We need an inboard corner post for a toy robot. It carries the inner end of a wheel shaft, and it keeps rug edges and cables off the gear beside it.

Datum: the shaft's axis at the end of the gear's hub. z points inboard, y up, and -x toward the robot's nearer end. The shaft is 3 mm across, turns at 200 rpm and ends at z = 5. The hub is 5.2 across and rubs on you endwise, with 0.15 mm of play. The gear is 23.5 mm across, and the floor lies at y = -17.5. Whatever you put low down must meet an obstacle before the gear does, yet stay 3 mm off the floor.

The deck holds you at y = 26.3 by a foot 11 mm wide, with a 3 mm tapping screw from above at z = 5.25. A hand leaning on the robot makes the shaft pull you down with 32 N. Make 40,000 a year.

Bearing and guard can be one flat ABS piece, 1.8 mm thick, as both lie beside the gear. From the shaft an arm 4.8 mm wide runs 18 mm toward the robot's end, 39 degrees below level. Its tip reaches 16.4 mm from the axis, ahead of the gear's 11.8, and its lowest point is 3.8 mm off the floor, where the gear's is 5.7. An edge therefore meets the skid first.

A flat back takes the hub's thrust. Behind it a 3 mm boss lengthens the 3.15 mm bore to 4.8 mm and stops level with the shaft's end.

The load pulls down, so here the screw carries it. The foot has a boss 6.2 mm deep, cored 2.4 mm, to give the thread its length, and two gussets tie the foot to the post. A slide forms the foot.

The part in build123d (millimetres):

```python
"""Skid post D. z = 0 is its flat back, 0.15 inboard of the brief's datum at the end of the hub."""

import math
from build123d import *

AXLE_Z = 17.5
SHAFT_D = 3
BORE_PLAY = 0.15
LEAD_IN = 0.3
DRAFT = 1
WALL = 1.8
PLATE_UP = 24
BOSS_D = 6
BOSS_LONG = 3
FOOT_OFF = 3.3
FOOT_WIDE, FOOT_BOSS_D, FOOT_BOSS_LONG = 11, 6, 6.2
GUSSET_X, GUSSET_THICK, GUSSET_HIGH = 3.5, 1.3, 3
POST_NOSE_D = 6.6
SKID_LONG, SKID_WIDE, SKID_ANGLE = 18, 4.8, 39
PILOT_D = 2.4
DECK_Z = 43
CHANNEL = 0.8
FOOT_UP, FOOT_REACH = DECK_Z + CHANNEL - AXLE_Z, FOOT_OFF + FOOT_BOSS_D / 2 + 0.3
UP = (Align.CENTER, Align.CENTER, Align.MIN)
DOWN = (Align.CENTER, Align.CENTER, Align.MAX)


def polar(radius, degrees):
    return radius * math.cos(math.radians(degrees)), radius * math.sin(math.radians(degrees))


def bore(d, z0, z1, lead=LEAD_IN):
    """A hole along z with a lead-in at both mouths."""
    r = d / 2
    with BuildPart() as tool:
        with BuildSketch(Plane.XZ):
            Polygon((0, z0), (r + lead, z0), (r, z0 + lead), (r, z1 - lead), (r + lead, z1), (0, z1), align=None)
        revolve()
    return tool.part


def pilot(d, long, lead=LEAD_IN):
    """A cored hole with a lead-in, from its mouth at z = 0."""
    with BuildPart() as tool:
        Cylinder(d / 2, long, align=UP)
        Cone(d / 2 + lead, d / 2, lead, align=UP)
    return tool.part


def sole(play=0.0, longer=0.0):
    """The outline of a foot, with y = 0 at the flat back of its plate or post."""
    half, side = (FOOT_WIDE + play) / 2, WALL + longer
    with BuildSketch() as s:
        with BuildLine():
            Polyline((0.3 - half, side + 1.5), (-half, side), (-half, 0), (half, 0), (half, side), (half - 0.3, side + 1.5))
            ThreePointArc((half - 0.3, side + 1.5), (0, side + FOOT_REACH + play), (0.3 - half, side + 1.5))
        make_face()
    return s.sketch


def foot(gusset_long, gusset_lean=0.0):
    """The screw foot of a plate or post: a half-round flange, a boss under it and two gussets."""
    slope = math.tan(math.radians(DRAFT))
    with BuildPart() as p:
        with BuildSketch(Plane.XZ.offset(-FOOT_UP)):
            add(sole())
        extrude(amount=FOOT_UP - PLATE_UP)
        with BuildSketch(Plane.XZ.offset(-FOOT_UP)):
            with Locations((0, WALL + FOOT_OFF)):
                Circle(FOOT_BOSS_D / 2)
            Polygon((-GUSSET_X, 0), (GUSSET_X, 0), (GUSSET_X, WALL + 2), (FOOT_BOSS_D / 2 - 0.1, WALL + FOOT_OFF), (-FOOT_BOSS_D / 2 + 0.1, WALL + FOOT_OFF), (-GUSSET_X, WALL + 2), align=None)
        extrude(amount=FOOT_BOSS_LONG)
        with BuildSketch(Plane.YZ):
            under_boss = FOOT_UP - FOOT_BOSS_LONG
            Polygon((under_boss, WALL), (under_boss + 2 * slope * FOOT_REACH, WALL + FOOT_REACH), (under_boss, WALL + FOOT_REACH), align=None)
        extrude(amount=FOOT_WIDE, both=True, mode=Mode.SUBTRACT)
        for way in (-1, 1):
            with BuildSketch(Plane(origin=(way * GUSSET_X, FOOT_UP - 1, 0), x_dir=(-way * gusset_lean, -1, 0), z_dir=(-1, way * gusset_lean, 0))):
                Polygon((0, 0.5), (gusset_long, 0.5), (gusset_long, WALL + 0.3), (1, WALL + GUSSET_HIGH), (0, WALL + GUSSET_HIGH), align=None)
            extrude(amount=GUSSET_THICK / 2, both=True)
        with Locations(Plane.XZ.offset(-FOOT_UP)):
            with Locations((0, WALL + FOOT_OFF)):
                add(pilot(PILOT_D, FOOT_BOSS_LONG), mode=Mode.SUBTRACT)
    return p.part


def bearing_boss(long=BOSS_LONG):
    with BuildPart() as p:
        with BuildSketch(Plane.XY.offset(WALL)):
            Circle(BOSS_D / 2)
        extrude(amount=long, taper=DRAFT)
    return p.part


skid = -1
collar = 0.0

with BuildPart() as p:
    with BuildSketch():
        Circle(POST_NOSE_D / 2)
        Polygon((-POST_NOSE_D / 2, 0), (POST_NOSE_D / 2, 0), (FOOT_WIDE / 2, PLATE_UP), (-FOOT_WIDE / 2, PLATE_UP), align=None)
        if skid:
            x, y = polar(SKID_LONG, -SKID_ANGLE)
            SlotCenterPoint((skid * x / 2, y / 2), (skid * x, y), SKID_WIDE)
    extrude(amount=WALL)
    add(foot(20, 0.06))
    add(bearing_boss())
    if collar:
        Cylinder(BOSS_D / 2, collar, align=DOWN)
    add(bore(SHAFT_D + BORE_PLAY, -collar, WALL + BOSS_LONG), mode=Mode.SUBTRACT)

result = p.part
```
